Design the case of a manipulator's elbow actuator. Inside, a single vane sweeps 110 mm diameter over a 68 mm width, at 207 bar and 1,790 N m. The datum is the joint's axis at mid-width, with x toward the wrist, z along the axis and y across.

A cap closes each side: 140 mm across, with a 110 mm spigot 11 mm long and 18 M6 screws on a 125 mm circle. Pressure pushes it off with 171 kN.

The forearm is a square titanium tube, 100 mm inside with 5 mm walls, that starts at x 73. Each side wall has holes for four M8 screws (x 85 and 103, z ±18) and two 12 mm dowels (x 94, z ±34).

Two oil tubes with 10 mm spigots plug in at x 113, y ±28, z 8. They feed the two sides of a fixed dam that lies toward x. Seawater; four a year.

Bore, caps and tube leave me the body between them: a drum 140 mm across and 90 mm wide, with a block growing out of it into the forearm. I mill it in one piece from titanium grade 2. Four a year wouldn't repay a casting pattern, and a joint between drum and block would have to carry the whole torque.

At 207 bar the 15 mm wall sees 20.7 × (70² + 55²) / (70² − 55²) = 87 MPa away from its holes, against a yield of 275. The wall also has room for the M6 threads, with 4.5 mm of metal between them and the bore.

The block is 99.9 mm wide, a close fit in the tube, and blends into the drum with 12 mm radii. The torque reaches the walls as 17.9 kN each, or 9 kN per dowel.

Two 6.6 mm drillings run 70 mm in from the block's end and open beside the dam. The bore's mouths and the oil sockets are tapered at 20°, so that O-rings aren't cut.

The part in build123d (millimetres):

```python
"""Elbow housing."""

import math
from functools import cache
from types import SimpleNamespace as Sizes
from build123d import *

SCREWS = {3: (0.5, 2.5, 3.4, 5.5, 6.5, 2.5), 4: (0.7, 3.3, 4.5, 7, 8.2, 3), 5: (0.8, 4.2, 5.5, 8.5, 9.5, 4), 6: (1, 5, 6.6, 10, 11, 5),
          8: (1.25, 6.8, 9, 13, 15, 6), 10: (1.5, 8.5, 11, 16, 18, 8), 12: (1.75, 10.2, 13.5, 18, 20.5, 10), 20: (2.5, 17.5, 22, 30, 33, 17)}
PORT = Sizes(d=9.7, pitch=0.907, core=8.8, depth=8, way=5.5, banjo=14)  # G 1/8 oil port
FOREARM = 483
LARGE = Sizes(d=140, bore=110, chamber=68, spigot=11, flange=10, hub=44, journal=40, bush=12, sea_seal=47, resolver=(56, 80), hexagon=34, screw=6, circle=125,
              dowel=10, dam=(43, 10.5), ports=28, way=24)
TANG = 113
ARM_DOWEL = (12, 24)  # diameter, length
LEAD_IN = Sizes(angle=20, bore=2.5, socket=1.5, journal=1)  # the tapers that seals are pushed past, and their lengths
TRANSFER = Sizes(d=12, bore=5, spigot=10, long=10, cord=1.5, play=0.2, z=8)
VANE = Sizes(thick=12, root=8.5, seal=4, groove=(6, 3.3), screws=18)  # 207 bar lifts a large cap with 171 kN
TUBE = Sizes(section=(110, 110, 5), start=73, end=FOREARM - 61, screws=(85, 103), window=(320, 150, 66), hatch=(180, 92, 3), way=(176, 190),
             wire_way=(372, 20))
X, Y, Z = Vector(1, 0, 0), Vector(0, 1, 0), Vector(0, 0, 1)
CUT = Mode.SUBTRACT


def polar(radius, angle, centre=(0, 0)):
    return centre[0] + radius * math.cos(math.radians(angle)), centre[1] + radius * math.sin(math.radians(angle))


def circle_of(d, count, z, first=None):
    return [(*polar(d / 2, (180 / count if first is None else first) + 360 * k / count), z) for k in range(count)]


def at(points, way, frames=(Location(),)):
    """Places at points whose z runs that way, in each of the frames."""
    return [frame * Plane(point, z_dir=way).location for frame in frames for point in points]


def oblong(width, height, radius, centre=(0, 0), angle=0):
    with BuildSketch() as sketch:
        with Locations(centre):
            RectangleRounded(width, height, radius, rotation=angle) if radius else Rectangle(width, height, rotation=angle)
    return sketch.sketch


def pad(sketch, start, end, plane=Plane.XY, mode=Mode.ADD):
    extrude(plane.offset(min(start, end)) * sketch, amount=abs(end - start), dir=plane.z_dir, mode=mode)


def rods(points, way, d, length, mode=Mode.ADD):
    with Locations(*at(points, way)):
        Cylinder(d / 2, length, align=(Align.CENTER, Align.CENTER, Align.MIN), mode=mode)


def holes(points, way, d, depth):
    rods(points, way, d, depth, CUT)


def tapped(points, way, d, depth):
    holes(points, way, d, depth)
    holes(points, way, SCREWS[d][1], depth + 2.5 * SCREWS[d][0])


def lead_in(points, way, d, long):
    with Locations(*at(points, way)):
        Cone(d / 2 + lead_rise(long), d / 2, long, align=(Align.CENTER, Align.CENTER, Align.MIN), mode=CUT)


def lead_rise(long):
    return long * math.tan(math.radians(LEAD_IN.angle))


def half_housing(size):
    return size.chamber / 2 + size.spigot


def vane_drum(size, tang, width):
    """A bored drum with a tang toward +x, tapped for its two caps."""
    half = half_housing(size)
    with BuildSketch() as plan:
        Circle(size.d / 2, align=Align.CENTER)
        add(oblong(tang, width, 3, (tang / 2, 0)))
        fillet([v for v in plan.vertices() if abs(abs(v.Y) - width / 2) < 0.01 and v.X < size.d / 2], 12)
    pad(plan.sketch, -half, half)
    holes([(0, 0, half)], -Z, size.bore, 2 * half)
    for side in (-1, 1):
        tapped(circle_of(size.circle, VANE.screws, side * half), -side * Z, size.screw, 2 * size.screw + 3)
        lead_in([(0, 0, side * half)], -side * Z, size.bore, LEAD_IN.bore)


def tang_ports(size, tang, z):
    return [(tang, side * size.ports, z) for side in (-1, 1)]


def oil_way(size, tang):
    """How deep a drilling from the tang's end must be, to open into the chamber beside the dam."""
    return tang - math.floor(math.sqrt((size.bore / 2) ** 2 - (size.ports + PORT.way) ** 2))


def forearm_housing(size, tang, screws, dowels):
    """Four dowels through the forearm's walls carry the tang's loads; the screws draw the walls onto it."""
    inner, (dowel_d, dowel_long) = TUBE.section[0] - 2 * TUBE.section[2] - 0.1, ARM_DOWEL
    with BuildPart() as piece:
        vane_drum(size, tang, inner)
        holes(tang_ports(size, tang, TRANSFER.z), -X, TRANSFER.spigot, TRANSFER.long + 2)
        lead_in(tang_ports(size, tang, TRANSFER.z), -X, TRANSFER.spigot, LEAD_IN.socket)
        holes(tang_ports(size, tang, TRANSFER.z), -X, SCREWS[6][2], oil_way(size, tang))
        for side in (-1, 1):
            tapped([(x, side * inner / 2, z) for x, z in screws], -side * Y, 8, 14)
            holes([(x, side * inner / 2, z) for x, z in dowels], -side * Y, dowel_d, dowel_long)
    return piece.part


ELBOW_SCREWS, ELBOW_DOWELS = [(x, z) for x in TUBE.screws for z in (-18, 18)], [(sum(TUBE.screws) / 2, z) for z in (-34, 34)]


@cache
def make_elbow_housing():
    return forearm_housing(LARGE, TANG, ELBOW_SCREWS, ELBOW_DOWELS)


result = make_elbow_housing()
```
